Background: a drone's battery slides forward onto its hooks, and this piece keeps it from sliding back.
- It lies on the flat outer face of the tail and turns on an M3 screw. That screw is the origin; y runs sideways, z up.
- The battery's lug is 14 mm wide, centred 15 mm along y, at the height of the screw. Its rubber buffer stands 0.3 mm proud of the tail's face and must end up squeezed.
- Beyond the lug, from y 23.5 to 31.5, a keeper on the tail leaves a pocket 4.3 mm deep, with its floor at z -5, open upwards.
- Opening is a quarter turn upwards, by one gloved finger, without tools.
- Take 40 N from the lug, three times the weight of battery and payload, for a knock.
- One per drone, 100 a year.

The pocket lets me treat the piece as a beam held at both ends: screw at one, keeper at the other, lug between. With 40 N at 15 mm from the screw and 8.5 mm from the keeper's edge, it bends with 40 x 15 x 8.5 / 23.5 = 217 N mm. A section 10 x 4 mm then sees about 8 MPa, which PA12 carries easily, so I sinter it.

It is a round-ended bar, 36 mm long over its ends, with a 3.4 mm hole for the screw. The lower rear edge is bevelled, 2.5 mm wide and 0.8 mm deep. As the bar drops, this bevel meets the proud buffer and rides over it instead of catching. A tab 11.5 mm long stands 8 mm out from the front near the upper edge, for the finger.

The part in FreeCAD (millimetres):

```python
"""Battery bar. Here x is the brief's y, y is its z, and z points out from the tail's face, on which the bar lies at z 0."""

import FreeCAD as App
import Part
from FreeCAD import Vector

clear = {2: 2.4, 2.5: 2.9, 3: 3.4, 4: 4.5}  # clearance holes
bar_t = 4
bar_r = 5
bar_l = 31
bar_tab = (10.5, 22, 3, 8)
bar_ramp = (2.5, 0.8)


def make_battery_bar():
    end = bar_l - bar_r
    slot = Part.Wire([
        Part.LineSegment(Vector(0, -bar_r, 0), Vector(end, -bar_r, 0)).toShape(),
        Part.Arc(Vector(end, -bar_r, 0), Vector(bar_l, 0, 0), Vector(end, bar_r, 0)).toShape(),
        Part.LineSegment(Vector(end, bar_r, 0), Vector(0, bar_r, 0)).toShape(),
        Part.Arc(Vector(0, bar_r, 0), Vector(-bar_r, 0, 0), Vector(0, -bar_r, 0)).toShape(),
    ])
    bar = Part.Face(slot).extrude(Vector(0, 0, bar_t))

    ramp = Part.makePolygon([
        Vector(bar_r, -bar_r, 0),
        Vector(bar_r, bar_ramp[0] - bar_r, 0),
        Vector(bar_r, -bar_r, bar_ramp[1]),
        Vector(bar_r, -bar_r, 0),
    ])
    bar = bar.cut(Part.Face(ramp).extrude(Vector(bar_l - bar_r, 0, 0)))  # rides up on the buffer

    x0, x1, thick, proud = bar_tab
    tab = Part.makeBox(x1 - x0, thick, proud, Vector(x0, bar_r - thick, bar_t))
    corners = [e for e in tab.Edges
               if abs(e.CenterOfMass.z - (bar_t + proud)) < 1e-3 and abs(e.Length - thick) < 1e-3]
    tab = tab.makeFillet(2, corners)
    bar = bar.fuse(tab).removeSplitter()

    return bar.cut(Part.makeCylinder(clear[3] / 2, bar_t))


result = make_battery_bar()
Part.show(result)
```
